A robot thumb swings about one shaft, which you are to design. 200 a year.

Take the underside of the thumb's carrier as z 0, with z up toward the thumb.
- Carrier: a 6 mm bore from z 0 to 9, where it opens into a fork in which the thumb moves. The bore's lower mouth has a 0.5 chamfer. A 2 mm cross pin at z 4.5.
- Two composite bushes, 6 mm bore, in a fixed housing. The upper one's flange, 12 across, has its face at z -1; the lower one's is at z -38.4. At the flange, each bore's mouth is rounded by 0.9.
- Drive lever: a hub with a 6 mm bore from z -38.95 to -47, and a 2 mm cross pin at z -42. A 0.5 shim lies above it.

The shaft also has to set the carrier's height over the upper bush. It enters the housing from above. The thumb's pad, 69 above datum, can be pushed with 12 N from any side. The drive turns the shaft with 0.44 N m through 65°, a million times, without regreasing.

The bushes set the diameter at 6 mm, so I check it at its weakest place, the upper cross hole. There 12 N × 64 mm gives 0.77 N m. The 2 mm hole cuts the section modulus from 21 to about 9 mm³, and the stress is 86 MPa. That is low for hardened steel, so a solid shaft will do.

A collar, 10 across and 1 thick, fills the space between carrier and upper bush. It carries the thumb's thrust and sets its height. Plain ends on both sides let the shaft drop in from above and take the lever from below. A 0.5 radius at the collar's roots avoids a sharp notch.

The shaft runs from z 8.5 to -47. Its top stays 0.5 below the fork's floor.

The journals are ground to 5.985 for the bushes. I choose 420 stainless at 48 HRC, because the lining wears least on a hard, smooth surface that does not rust. It is turned on both sides of the collar and cross-drilled before hardening.

The part in build123d (millimetres):

```python
"""Swing shaft. The carrier's underside, z 0 in the brief, lies at z -14 here; z is up in both."""

from build123d import *

PIN_D = 2  # the holes for the two cross pins
CARRIER_FOOT = -14
CARRIER_PIN_Z = -9.5
SHAFT_FROM = -61
SHAFT_TO = -5.5
SHAFT_CHAMFER = 0.4
JOURNAL_D, COLLAR_D, COLLAR_T, COLLAR_R = 5.985, 10, 1, 0.5  # 6 f7: it runs in the bushes, and the hubs slide on with retaining compound
LEVER_PIN_Z = -56
UP, DOWN = (Align.CENTER, Align.CENTER, Align.MIN), (Align.CENTER, Align.CENTER, Align.MAX)
SIDEWAYS = Rot(0, 90, 0)  # turns Z onto X
FAR = 60


def post(place, d, start, end):
    """A round bar along the Z of place."""
    return Solid.make_cylinder(d / 2, end - start, Plane(place * Pos(0, 0, start)))


def bore(point, d):
    """A hole along X, across the shaft."""
    return post(Pos(0, *point) * SIDEWAYS, d, -FAR, FAR)


def eye_hole(point):
    return bore(point, PIN_D)


with BuildPart() as shaft:
    with Locations((0, 0, SHAFT_FROM)):
        Cylinder(JOURNAL_D / 2, SHAFT_TO - SHAFT_FROM, align=UP)
    chamfer(shaft.edges().filter_by(GeomType.CIRCLE), SHAFT_CHAMFER)
    with Locations((0, 0, CARRIER_FOOT)):  # the collar stops the shaft on the upper bush, and the carrier on the shaft
        Cylinder(COLLAR_D / 2, COLLAR_T, align=DOWN)
    fillet(shaft.edges().filter_by(GeomType.CIRCLE).filter_by_position(Axis.Z, CARRIER_FOOT - COLLAR_T - 0.1, CARRIER_FOOT + 0.1).group_by(SortBy.RADIUS)[0], COLLAR_R)
    add([eye_hole((0, CARRIER_PIN_Z)), eye_hole((0, LEVER_PIN_Z))], mode=Mode.SUBTRACT)

result = shaft.part
```
